- Top and upper side walls of a bench mill's housing, which also carry the controls. Wiped with detergent or 70% ethanol.
- Datum: centreline (x), housing front (y), top surface; mm.
- Side rails, outer faces at x ±138.5: M5 threads at y 48 and 287, 91.5 down. Tabs cover the rails from 102 to 110 down.
- End panels at y 4 and 331 have M4 threads under the top: x -90, 0, 90 at y 17, shared with the hood's hinge, and x ±70 at y 318.
- Control board on six M3 standoffs: x -75, 0, 75; y 146 and 222.
- Knob shafts in grommets for 10 mm holes: x -75 and 0, y 165. Displays, 50.3 × 19: same x, y 195.
- Key caps, 7 across, move 0.3: x 62 and 88, y 165. A flat film covers keys and displays.
- Hinge cam, radius 11, fills x 110 to 115; axis at y 3, 3.15 above the top.
- M4 earth stud: (62, 270).
- Yearly need: 400.

Controls, hinge and side walls can all share one folded sheet, so I make this a U of 1.5 mm DC01 steel, laser cut, bent and powder coated. Every opening is cut in the flat, in the same set-up as the outline.

The film must lie flat to keep liquid out. The standoffs are therefore pressed into 4.2 mm holes, flush with the outside, and no screw head stands under the film.

The key holes are 20 mm across for 7 mm caps. That leaves 6.5 mm of free film round each cap, so it can dip 0.3 mm under a finger. The display windows are 48 × 16 mm, smaller than the displays, and hide their edges.

A notch 8 mm wide runs in from the front edge to y 15.5. It gives the 5 mm cam 1.5 mm at each side.

The side walls are 101.5 mm deep and stop 0.5 mm above the tabs on the rails.

The part in CadQuery (millimetres):

```python
"""Upper shell."""

import cadquery as cq

CLEAR = {3: 3.4, 4: 4.5, 5: 5.5, 6: 6.6, 8: 9}  # screw holes
CLINCH = {3: (4.2, 6.3, 1.5), 4: (5.4, 7.9, 2)}  # hole, body, height
WIDTH, DEPTH, HEIGHT, CORNER = 280, 335, 170, 18
SHEET = 1.5
FOOT_H = 22
TOP = FOOT_H + HEIGHT
FRAME_T = 4
RAIL_Z = 86
RAIL_GAP = 9
SHELL_SCREW_Y, SHELL_SCREW_RISE = (48, DEPTH - 48), 14.5
FLANGE_HOLE = 13
PANEL_SCREW_X = (-70, 70)
HINGE_Y = 3
KNUCKLE_X = (-115, -88, -31, 26, 83, 110)
HINGE_SCREW_X = (-90, 0, 90)
CAM_R = 11
CAM_T = 5
CAM_PLAY = 1.5
CAM_X = KNUCKLE_X[-1] + CAM_T / 2
CONTROL_Y = 165
CONTROL_X = (-75, 0)
ENCODER_HOLE = 10
KEY_X = (62, 88)
KEY_HOLE = 20
DISPLAY_Y = 195
DISPLAY_WINDOW = (48, 16)
WINDOW_R = 2
STANDOFFS = [(x, y) for x in (-75, 0, 75) for y in (146, 222)]
EARTH_TAB = (62, 270)


def shell(way, height):
    """A U of sheet with its outer face on z = 0 and its legs up (1) or down (-1), drilled for the rails."""
    length = DEPTH - 2 * FRAME_T
    middle = cq.Workplane("XY", origin=(0, DEPTH / 2, way * height))
    outer = middle.box(WIDTH, length, 2 * height).edges("|Y").fillet(CORNER)
    inner = (
        middle.box(WIDTH - 2 * SHEET, length, 2 * (height - SHEET))
        .edges("|Y")
        .fillet(CORNER - SHEET)
    )
    half = cq.Workplane("XY", origin=(0, DEPTH / 2, way * height / 2)).box(WIDTH, length, height)
    holes = (
        cq.Workplane("YZ")
        .pushPoints([(y, way * (height + RAIL_GAP / 2 - SHELL_SCREW_RISE)) for y in SHELL_SCREW_Y])
        .circle(CLEAR[5] / 2)
        .extrude(WIDTH, both=True)
    )
    return outer.cut(inner).intersect(half).cut(holes)


FLOOR_SCREWS = [(x, y) for y in (FRAME_T + FLANGE_HOLE, DEPTH - FRAME_T - FLANGE_HOLE) for x in PANEL_SCREW_X]
HINGE_SCREWS = [(x, FRAME_T + FLANGE_HOLE) for x in HINGE_SCREW_X]
TOP_SCREWS = FLOOR_SCREWS[2:]

holes = (
    cq.Workplane("XY")
    .pushPoints([(x, CONTROL_Y) for x in CONTROL_X])
    .circle(ENCODER_HOLE / 2)
    .pushPoints([(x, CONTROL_Y) for x in KEY_X])
    .circle(KEY_HOLE / 2)
    .pushPoints(STANDOFFS)
    .circle(CLINCH[3][0] / 2)
    .pushPoints(HINGE_SCREWS + TOP_SCREWS)
    .circle(CLEAR[4] / 2)
    .pushPoints([EARTH_TAB])
    .circle(4 / 2)
    .extrude(-SHEET)
)
windows = (
    cq.Workplane("XY")
    .pushPoints([(x, DISPLAY_Y) for x in CONTROL_X])
    .rect(*DISPLAY_WINDOW)
    .extrude(-SHEET)
    .edges("|Z")
    .fillet(WINDOW_R)
)
cam_slot = (
    cq.Workplane("XY")
    .center(CAM_X, HINGE_Y)
    .rect(CAM_T + 2 * CAM_PLAY, 2 * (CAM_R + CAM_PLAY))
    .extrude(-SHEET)
    .edges("|Z")
    .fillet(1)
)

result = shell(-1, TOP - RAIL_Z - RAIL_GAP / 2).cut(holes).cut(windows).cut(cam_slot)
```
